This is the top of a welded turntable body, and the drive hangs in it. The body's walls are 6 mm folded sheet in an octagon 434 mm across, with four main sides 228 mm long, and the part must end flush with them. From the table's axis, the drive needs a 256 mm bore for its housing, a flat seat for its 294 mm flange, and eight M10 threads on a 274 mm circle, the first at 22.5°. Its screws reach 18 mm below the seat.

An earthing brush has an M10 stud at x = -178, y = 0 mm. A small cover takes two M8 screws at x = 187, y = -20 and -96 mm. The drive brings down about 6 kN, tilts the seat with 981 N m when the load is off centre, and twists it with up to 1,350 N m. It stands indoors; 40 a year.

The seat must be flat and square to the axis, yet welding the body will pull it out of true. So the plate is cut from 25 mm S235 with a rough hole of 250 mm and welded in. Only then is the seat faced by 1 mm, the bore opened to 256 mm and the M10 circle tapped.

At the seat 24 mm remains, which holds the 18 mm of screw with some to spare. It also carries the load. On the bolt circle, tilt and weight add up to about 24 N per mm of length. The wall supports that up to about 100 mm further out, at the octagon's corners, so the plate bends with at most about 2,400 N mm per mm, or 25 MPa.

Laser cutting gives the octagon directly, with corners of 12 mm to follow the folded walls. The top edge gets a 0.5 mm chamfer, because hands meet it. The body is painted as one piece, with the seat, the bore and the threads masked, since paint would spoil the drive's fit and could cut off the brush's path to earth.

The part in build123d (millimetres):

```python
"""Table deck."""

import math
from collections import namedtuple
from types import SimpleNamespace
from build123d import *

Z = Vector(0, 0, 1)
Thread = namedtuple("Thread", "pitch clear head key")
LEAD = 0.5  # lead-in chamfer
PLATE_BREAK = 0.5  # chamfer round the top edge
STOCK = 3
THREADS = {2.5: Thread(0.45, 2.9, 4.5, 2), 3: Thread(0.5, 3.4, 5.5, 2.5), 4: Thread(0.7, 4.5, 7, 3), 5: Thread(0.8, 5.5, 8.5, 4),
           6: Thread(1, 6.6, 10, 5), 8: Thread(1.25, 9, 13, 6), 10: Thread(1.5, 11, 16, 8), 12: Thread(1.75, 13.5, 18, 10),
           20: Thread(1.5, 20.5, 30, 10)}
PIN_SLOT = 1
CYCLO = SimpleNamespace(flange=294, thick=42, pcd=274, bolt=10, screw=60, count=8, body=256, neck=236, depth=24, rise=90, bore=40, shaft=50,
                        output=220, out_pcd=190, out_bolt=10, out_screw=30, web=15, tube_head=60,
                        recess=3, spigot=5.5, ratio=40, rated=460, peak=1350)
TABLE_BODY, TABLE_FLAT, TABLE_WALL, DECK_T = 434, 228, 6, 25
DECK_FACING = 1  # the reducer's seat is faced and bored after welding
DECK_COVER_PLACE = (187, -58)
DECK_COVER_SCREWS = ((0, 38), (0, -38))
BRUSH_X = -178


def lift(at, z):
    return at * Pos(0, 0, z)


def point(at, *local):
    return (at * Pos(*local)).position


def way(at, local=Z):
    return point(at, *local) - at.position


def ring(at, pcd, angles, start=0):
    """Places on a bolt circle: a count, or the angles."""
    angles = [start + k * 360 / angles for k in range(angles)] if isinstance(angles, int) else angles
    return [at * Rot(0, 0, a) * Pos(pcd / 2, 0, 0) for a in angles]


def spots(at, places):
    return [at * Pos(x, y, 0) for x, y in places]


HERE = Location()


def spun(outline, at=HERE):
    """The solid of revolution of a closed outline of (radius, z)."""
    return Solid.revolve(Face(Wire.make_polygon([(r, 0, z) for r, z in outline])), 360, Axis.Z).moved(at * Rot(0, 0, 37))


def prism(outline, z0, z1, at=HERE):
    wire = outline if isinstance(outline, Wire) else Wire.make_polygon(outline)
    return Solid.extrude(Face(wire), Z * (z1 - z0)).moved(lift(at, z0))


def hull(circles, inset=0):
    """The outline that wraps circles (x, y, r), listed anticlockwise."""
    normals = [math.atan2(b[1] - a[1], b[0] - a[0]) - math.acos((a[2] - b[2]) / math.dist(a[:2], b[:2]))
               for a, b in zip(circles, (*circles[1:], circles[0]))]
    arcs = []
    for (x, y, r), start, end in zip(circles, (normals[-1], *normals), normals):
        turns = [start + f * ((end - start) % math.tau) for f in (0, 0.5, 1)]
        arcs.append([(x + (r - inset) * math.cos(t), y + (r - inset) * math.sin(t)) for t in turns])
    return Wire([e for a, b in zip(arcs, (*arcs[1:], arcs[0])) for e in (Edge.make_three_point_arc(*a), Edge.make_line(a[2], b[0]))])


Cut = namedtuple("Cut", "kind at d depth more", defaults=(0, 0, None))


def faced(at, outline, height=8, open_sides=True):
    """A flat on z = 0, over a diameter or a rectangle (x0, y0, x1, y1)."""
    return [Cut("face", at, outline, height, open_sides)]


def bored(at, d, depth, cored=False, lead=LEAD):
    return [Cut("bore", at, d, depth, (d - 2 * STOCK if cored else 0, lead))]


def tapped(places, d, depth, through=False):
    return [Cut("tap", at, d, depth, through) for at in places]


def slot_outline(width):
    return hull([(side * PIN_SLOT / 2, 0, width / 2) for side in (1, -1)])


def pilot_hole(cut):
    """Diameter and full-diameter depth of the drill that goes before a tap or reamer."""
    if cut.kind == "tap":
        pitch = THREADS[cut.d].pitch
        return round(cut.d - pitch, 2), cut.depth + (3.6 if cut.more else 2) * pitch
    return cut.d - 0.2, cut.depth + (2 if cut.more else 1)


def full_depth(cut):
    """How far a tap or reamer goes: past the far side of a through hole."""
    return cut.depth + cut.more * (2 * THREADS[cut.d].pitch if cut.kind == "tap" else 1.2)


def cutter(cut):
    kind, at, d, depth, more = cut
    if kind == "face" and isinstance(d, tuple):
        return prism([(d[0], d[1]), (d[2], d[1]), (d[2], d[3]), (d[0], d[3])], 0, depth, at)
    if kind == "slot":
        return prism(slot_outline(d), -depth, 0.1, at)
    r = d / 2
    if kind == "ring":
        return spun([(more / 2, 0), (r, 0), (r, depth), (more / 2, depth)], at)
    if kind == "face":
        outline = [(r, depth), (r, 0)]
    elif kind == "back":
        outline = [(r, 0), (r, -depth)]
    elif kind == "bore" and more[1]:
        outline = [(r + more[1] + 0.1, 0.1), (r, -more[1]), (r, -depth)]
    elif kind in ("tap", "ream"):
        core, deep = pilot_hole(cut)
        full = full_depth(cut)
        return spun([(0, 0.1), (r, 0.1), (r, -full), (core / 2, -full), (core / 2, -deep), (0, -deep - 0.18 * core)], at)
    else:
        outline = [(r, 0.1), (r, -depth - (0.3 if kind == "drill" else 0))]
    return spun([(0, outline[0][1]), *outline, (0, outline[-1][1])], at)


def machine(cuts):
    add([cutter(cut) for cut in cuts], mode=Mode.SUBTRACT)


Flat = namedtuple("Flat", "outline corner thick holes windows cuts broken", defaults=((), (), (), ()))


def flat_sketch(f):
    with BuildSketch() as sketch:
        Polygon(*f.outline, align=None)
        fillet(sketch.vertices(), f.corner)
        for x, y, d in f.holes:
            with Locations((x, y)):
                Circle(d / 2, mode=Mode.SUBTRACT)
        for x, y, w, h, r in f.windows:
            with Locations((x, y)):
                RectangleRounded(w, h, r, mode=Mode.SUBTRACT)
    return sketch.sketch


def faces_at(shape, at):
    """The flat faces that lie on z = 0 of a place, and look along its z."""
    return [face for face in shape.faces().filter_by(GeomType.PLANE)
            if face.normal_at().dot(way(at)) > 0.9999 and abs((face.center() - at.position).dot(way(at))) < 0.01]


def cyclo_seat_cuts(at, thick):
    return bored(at, CYCLO.body, thick + 0.8, cored=True, lead=1) + tapped(ring(at, CYCLO.pcd, CYCLO.count, 22.5), CYCLO.bolt, thick, True)


def octagon(across, flat):
    a, b = across / 2, flat / 2
    return [(a, b), (b, a), (-b, a), (-a, b), (-a, -b), (-b, -a), (b, -a), (a, -b)]


DECK_SEAT, DECK_COVER_AT = Pos(0, 0, DECK_T - DECK_FACING), Pos(*DECK_COVER_PLACE, DECK_T)
DECK_THREADS = tapped([Pos(BRUSH_X, 0, DECK_T)], 10, DECK_T, True) + tapped(spots(DECK_COVER_AT, DECK_COVER_SCREWS), 8, DECK_T, True)
DECK_SEAT_CUTS = faced(DECK_SEAT, CYCLO.flange + 4, DECK_FACING + 1, False) + cyclo_seat_cuts(DECK_SEAT, DECK_T - DECK_FACING)
TABLE_DECK = Flat(octagon(TABLE_BODY, TABLE_FLAT), 2 * TABLE_WALL, DECK_T, [(0, 0, CYCLO.body - 2 * STOCK)], cuts=DECK_THREADS + DECK_SEAT_CUTS,
                  broken=[Pos(0, 0, DECK_T)])
f = TABLE_DECK

with BuildPart() as plate:
    extrude(flat_sketch(f), amount=f.thick, dir=Z)
    if f.cuts:
        machine(f.cuts)
    for at in f.broken:
        chamfer(faces_at(plate.part, at)[0].outer_wire().edges(), PLATE_BREAK)

result = plate.part
```
